On each side of a quadcopter's body there is a gap between the front arm and the rear arm, inside the sandwich of two 2.5 mm plates. We want a piece there that backs the arms against each other in a crash and keeps the two plates in line.

Take the middle of the gap, at the lower plate's upper face, as datum. The arms have flat shoulders 18.5 mm ahead and 18.5 mm behind. The plates are held 6 mm apart by the arms, and must go on clamping the arms, not this piece. Slots may be cut in either plate, but nothing may stand out above or below them. A 100 N blow along an arm puts about 66 N lengthwise on the piece. We need 3,000 a year.

Set on edge, a 2 mm strip is enough. The 66 N lengthwise over its 2 × 5.9 mm end is about 6 MPa, which phenolic laminate bears easily. It is routed in one set-up and tumbled.

The body is 5.9 mm high, 0.1 mm less than the arms, so the plates close on the arms first. It is 36.9 mm long, which leaves 0.05 mm at each shoulder: close enough to back an arm soon after it moves.

Two feet, 4 mm long and 6 mm either side of the middle, enter the lower plate; one 5 mm tab enters the upper. Together they line up the plates. The feet are 2.5 mm high and the tab 2.6 mm, and all end flush. Their tips are rounded to 0.4 mm to find the slots, and 1.2 mm relief holes let the edges seat at their roots. A half-round notch of 1.3 mm radius lies in the lower edge.

CAD program (build123d, mm):

```python
"""Side brace, drawn lying flat: x along the body, y up from the lower plate's upper face, z through the strip."""

from build123d import *

PLATE_T = 2.5
ARM_T = 6
STRIP_T = 2
PLAY = 0.1  # the body is so much lower than the arms; the plates' slots are so much larger than the tabs, a side
ROOT_PLAY = 0.05  # at each arm's shoulder
TIP_R = 0.4  # lead-in at the corners of tabs
RELIEF_D, RELIEF_IN = 1.2, 0.25  # drilled in square inside corners


def mirrored(half):
    """A whole outline from the corners (x, y, radius) of its +x half."""
    return half + [(-x, y, r) for x, y, r in reversed(half) if x]


BRACE_END = 18.5
BRACE_TAB, BRACE_NOTCH_R = 5, 1.3
BRACE_H = ARM_T - PLAY  # lower than the arms, so that the plates clamp those
BRACE_FOOT, BRACE_FOOT_Y = 4, 6
BRACE_OUTLINE = mirrored([
    (BRACE_FOOT_Y - BRACE_FOOT / 2, 0, 0), (BRACE_FOOT_Y - BRACE_FOOT / 2, -PLATE_T, TIP_R),
    (BRACE_FOOT_Y + BRACE_FOOT / 2, -PLATE_T, TIP_R), (BRACE_FOOT_Y + BRACE_FOOT / 2, 0, 0),
    (BRACE_END - ROOT_PLAY, 0, TIP_R), (BRACE_END - ROOT_PLAY, BRACE_H, TIP_R),
    (BRACE_TAB / 2, BRACE_H, 0), (BRACE_TAB / 2, ARM_T + PLATE_T, TIP_R)])


def outline(corners):
    """A face from corners (x, y, radius)."""
    with BuildSketch() as sketch:
        with BuildLine():
            Polyline(*[corner[:2] for corner in corners], close=True)
        make_face()
        for x, y, radius in corners:
            if radius:
                fillet(sketch.vertices().sort_by_distance((x, y, 0))[0], radius)
    face = sketch.face()
    return face if face.normal_at().Z > 0 else -face


def reliefs(*outlines):
    """The centres of the relief holes, one in each square inside corner."""
    centres = []
    for corners in outlines:
        for before, corner, after in zip(corners[-1:] + corners, corners, corners[1:] + corners[:1]):
            if not corner[2]:
                p = Vector(corner[:2])
                p += ((Vector(before[:2]) - p).normalized() + (Vector(after[:2]) - p).normalized()) * RELIEF_IN
                centres.append((p.X, p.Y))
    return centres


with BuildPart() as brace:
    extrude(outline(BRACE_OUTLINE), STRIP_T)
    Hole(BRACE_NOTCH_R)
    with Locations(*reliefs(BRACE_OUTLINE)):
        Hole(RELIEF_D / 2)

result = brace.part
```
